One upright conductor per phase feeds a stack of four breaker cells from the main bus.

- Current: 3200 A continuous, in still air. Fault: 85 kA, first peak 187 kA, with the next phase 127 mm away.
- Heights from the floor. Insulating combs, 25 mm thick, are centred at 212, 745, 1279 and 1812 mm and must carry its weight. Keepers of the same thickness close on it from behind at 464, 997, 1531 and 2064 mm. Their slots are cut to suit the conductor.
- Up to four branch bars, 60 mm high, lap on its left face at 412, 945, 1479 and 2012 mm. The feed, 150 mm high, laps there at 562, 1095 or 1629 mm, depending on the phase. These joints are never opened.
- It stands between two other bars whose faces are 117 mm apart; keep 40 mm of air to each.
- Quantity: 1200 a year.

Current and fault force set the section. The feed joins between the lowest and the highest branch, so no length of the bar carries more than three cells' 2400 A. Flat copper of 100 x 20 mm then carries 2400/2000 = 1.2 A/mm², and stands edge-on between its neighbours with at least 45 mm of air.

In a fault the phases push each other sideways with 0.866 × 2·10⁻⁷ × 187,000²/0.127 = 47,700 N/m. The longest free length between supports is 256 mm, so the moment is 47.7 × 256²/12 = 261 N m. At a notch, 88 mm wide, that gives 44 MPa. A 200 x 10 mm bar has the same area but would see 83 MPa, beyond copper softened by brazing.

The front edge has four notches, 12 mm deep and 26 mm high. Their upper edges rest on the combs, so the bar hangs in place with no screws, and 1 mm of play below lets it drop on.

It is silver-plated bar, sawn to 1940 mm to pass the lowest comb and the top keeper. Branches are brazed on its plain left face.

CAD program (FreeCAD, mm):

```python
"""Riser. The origin is its lower front left corner, 150 mm above the floor."""

import FreeCAD as App
import Part
from FreeCAD import Vector

FRAME_H = 2330
MID_Z = FRAME_H / 2
CELL_PITCH = 533.4
DOOR_H = 486
STRIP_H = 40
GAP = (CELL_PITCH - DOOR_H - STRIP_H) / 2
STRIP_Z = [MID_Z + k * CELL_PITCH for k in range(-2, 3)]  # middles of the strips over the cell doors; the lowest, under them all, is only a hinge
CELL_Z = dict(zip("DCBA", (z + STRIP_H / 2 + GAP for z in STRIP_Z)))  # lower edges of the doors
LOAD_Z = 130
RISER_T = 20
RISER_W = 100
RISER_Z0 = 150
RISER_Z1 = 2090
RISER_NOTCH = 12
RUNBACK_H = 80
COMB_Z = [z + LOAD_Z - RUNBACK_H / 2 for z in CELL_Z.values()]
COMB_T = 25

part = Part.makeBox(RISER_T, RISER_W, RISER_Z1 - RISER_Z0)
for z in COMB_Z:
    notch = Part.makeBox(RISER_T, RISER_NOTCH, COMB_T + 1, Vector(0, 0, z - COMB_T / 2 - 1 - RISER_Z0))
    part = part.cut(notch)

result = part
Part.show(result)
```
